Two of these keep the tool plate of an air cylinder from turning; that makes 4,000 a year. Datum: the rod's seat in the plate, z towards the cylinder.

The seat is a pocket 2 mm deep, 9.2 mm wide and 10.4 long, with corners of 2.5 mm radius. An M6 screw comes through its floor and reaches z = 8.5. The rod slides in a lined bush of 10 mm bore and 12 mm length, whose far end lies at z = 23 retracted and z = 73 at full stroke. It must never leave the bush. When retracted, a mounting bolt may stand at z = 88.5, and a blow carries the rod 1.4 mm further.

Count on 55 N across the rod, acting at z = −10, at full stroke. The rod's front part is in the open, in workshop air of 0 to 80 °C.

Length comes first. At full stroke the rod must reach past z = 73, and at rest it must stay 1.4 mm clear of a bolt at 88.5. At 85 mm it keeps 12 mm behind the bush and 2.1 mm before the bolt in a blow.

With the bush's middle at z = 67, bending is 55 × 77 / 97 = 44 MPa, which 303 stainless carries easily without a coating that could wear off. Bright bar is turned at both ends and ground to 9.97 mm, for a free running fit in the bush.

Flats 9 mm across stop the rod from turning when its screw is tightened, with 0.2 mm of play in the pocket so that it can line up. They are 6.5 mm long, so 4.5 mm stays outside for a spanner. The M6 thread is 11 mm deep for 8.5 mm of screw. A 1 mm chamfer at the far end finds the bush.

The model, in build123d:

```python
"""Guide rod."""

import math
from build123d import *

EDGE_BREAK = 0.3
END_CHAMFER = 1
DRILL_POINT = 140
GUIDE_SCREW = 6
FIT_F8 = 0.03
GUIDE_D, GUIDE_FLATS, GUIDE_FLATS_L = 10, 9, 6.5
GUIDE_L = 85
GUIDE_THREAD_L, GUIDE_DRILL, GUIDE_DRILL_L = 11, 5, 14
LOW = (Align.CENTER, Align.CENTER, Align.MIN)


def tan(degrees):
    return math.tan(math.radians(degrees))


def half_section(*points):
    """A sketch through (diameter, z) points, to be revolved about Z."""
    with BuildSketch(Plane.XZ) as section:
        Polygon(*[(d / 2, z) for d, z in points], align=None)
    return section.sketch


def from_front(places=((0, 0),)):
    """Places on the face at z = 0, for holes that run along +Z."""
    return [Location((x, y, 0), (180, 0, 0)) for x, y in places]


def blind_thread(d, thread_l, core, core_l, lead=EDGE_BREAK):
    """The room of a blind tapped hole along -Z, with its chamfer and the core drill's point."""
    point = core / 2 / tan(DRILL_POINT / 2)
    with BuildPart() as room:
        revolve(half_section((0, 0), (d + 2 * lead, 0), (d, -lead), (d, -thread_l), (core, -thread_l), (core, -core_l), (0, -core_l - point)), Axis.Z)
    return room.part


def spanner_flats(across):
    """A sketch of what the cutter takes from both sides of a rod's front end."""
    with BuildSketch() as flats:
        with GridLocations(2 * across, 0, 2, 1):
            Rectangle(across, across)
    return flats.sketch


with BuildPart() as rod:
    Cylinder((GUIDE_D - FIT_F8) / 2, GUIDE_L, align=LOW)
    chamfer(rod.faces().sort_by(Axis.Z)[0].edges(), EDGE_BREAK)
    chamfer(rod.faces().sort_by(Axis.Z)[-1].edges(), END_CHAMFER)
    with Locations(from_front()):
        add(blind_thread(GUIDE_SCREW, GUIDE_THREAD_L, GUIDE_DRILL, GUIDE_DRILL_L), mode=Mode.SUBTRACT)
    extrude(spanner_flats(GUIDE_FLATS), GUIDE_FLATS_L, mode=Mode.SUBTRACT)

result = rod.part
```
